- Joins a wheel's swing arm to the spring strut that presses the wheel down, in an indoor cargo robot.
- Datum: the arm's inner face, on the hole's axis.
- The arm is aluminium, 22 mm thick, with an 8 mm hole and a central slot 10.4 mm wide.
- The strut's brass eye, 10 mm wide with an 8 mm hole, sits in that slot.
- Load across the axis: up to 190 N from the spring, and 1,000 N when the strut closes with the whole loaded robot on one wheel.
- The eye rocks through about 4 degrees in the arm.
- The wheel turns 15 mm beyond the arm's outer face.
- It goes in from the inner side and must come out again for service.
- Dry indoor floors; 2,000 a year.

The pin is loaded in the middle and held on both sides, so bending decides. With 1,000 N spread over the 10 mm eye and carried by the two 5.8 mm cheeks, the moment is 500 N × 5.6 mm = 2.8 N m. On a 7.95 mm pin that is about 57 MPa, which stainless steel 303 carries easily. It turns well, needs no coating that would eat into the fit, and runs against the brass eye.

The 7.95 mm diameter leaves 0.05 mm play in the 8 mm holes. A 12 mm head, 2 mm thick, stops it on the inner side. On the other side a 6 mm groove takes a standard push-on clip, which comes off with a screwdriver. The groove starts 22.35 mm from the head and is 0.1 mm wider than the 0.7 mm clip, leaving 0.35 + 0.1 = 0.45 mm of end play. The pin ends 3.65 mm beyond the arm, well clear of the wheel, and its 0.8 mm chamfer finds the holes.

The part in OpenSCAD (millimetres):

```openscad
// Crank pin.

$fn = 96;

ARM_T = 22;
PIN_D = 8;
PIN_PLAY = 0.05;
PIN_END_PLAY = 0.35;
PIN_HEAD = [12, 2];
CLIP_GROOVE = 6;
CLIP_T = 0.7;  // DIN 6799 clip

// A headed pin: it grips from z = 0 to -grip.
module pin_profile(grip) {
    r = (PIN_D - PIN_PLAY) / 2;
    head = PIN_HEAD[0] / 2;
    g = CLIP_GROOVE / 2;
    clip = grip + PIN_END_PLAY;
    end = clip + CLIP_T + 0.1 + 2.5;
    polygon([
        [0, PIN_HEAD[1]],
        [head, PIN_HEAD[1]],
        [head, 0],
        [r, 0],
        [r, -clip],
        [g, -clip],
        [g, -clip - CLIP_T - 0.1],
        [r, -clip - CLIP_T - 0.1],
        [r, 0.8 - end],
        [r - 0.8, -end],
        [0, -end]
    ]);
}

rotate_extrude()
    pin_profile(ARM_T);
```
